Two free-running wheels carry the rear of a small floor robot; please design the wheel. It turns on a fixed steel pin, 2 mm in diameter and 20 mm long, whose axis lies 5.8 mm above the body's flat underside. The wheel must reach 7.2 mm below that underside to stand level with the driven wheels.

It sits in a closed well that is 13 mm wide at its mouth, about 12.8 mm wide at the pin, and 29.6 mm long, centred on the pin. Nothing else holds the wheel sideways. It normally carries 2 N at 0.23 m/s, but someone leaning on the machine may put 150 N on one wheel. The floor is hard, with dust and hair, and the robot often swings sideways as it turns. We need 400,000 a year.

The pin height and the reach add up to a 13 mm radius, so the wheel is 26 mm across. I mould it in PP, which runs on bare steel without a bush at this speed, about 170 rpm.

The bore is 2.15 mm. The hub is 12 mm long, which leaves about 0.4 mm on each side in the well and keeps the wheel upright without spacers. Between its lead-ins the bore bears on 11.4 mm, so under 150 N it sees 150 / (2 x 11.4) = 6.6 MPa, acceptable for a short push.

The tread is only 7 mm wide and falls 0.7 mm from its crown to each edge, so the wheel slides round more easily when the robot swings. A 1.8 mm web in the middle joins rim and hub. Both sides are alike, so the wheel can go in either way round, and the mould parts at the crown.

The model, in CadQuery:

```python
"""Idler wheel. Its middle at the origin, the pin's axis along z."""

import cadquery as cq

LEAD_IN = 0.3
SHAFT_RUN = 2.15
IDLER_D = 26
IDLER_W = 7
IDLER_WELL = (13, 29.6)

r, w, hub = IDLER_D / 2, IDLER_W / 2, IDLER_WELL[0] / 2 - 0.5
half = [(r - 2.2, w), (r - 2.4, 0.9), (2.7, 0.9), (2.4, hub), (SHAFT_RUN / 2 + LEAD_IN, hub), (SHAFT_RUN / 2, hub - LEAD_IN)]
wheel = (
    cq.Workplane("XZ")
    .moveTo(r - 0.7, -w)
    .threePointArc((r, 0), (r - 0.7, w))
    .polyline(half + [(x, -z) for x, z in reversed(half)], includeCurrent=True)
    .close()
    .revolve(360, (0, 0, 0), (0, 1, 0))
)

result = wheel
```
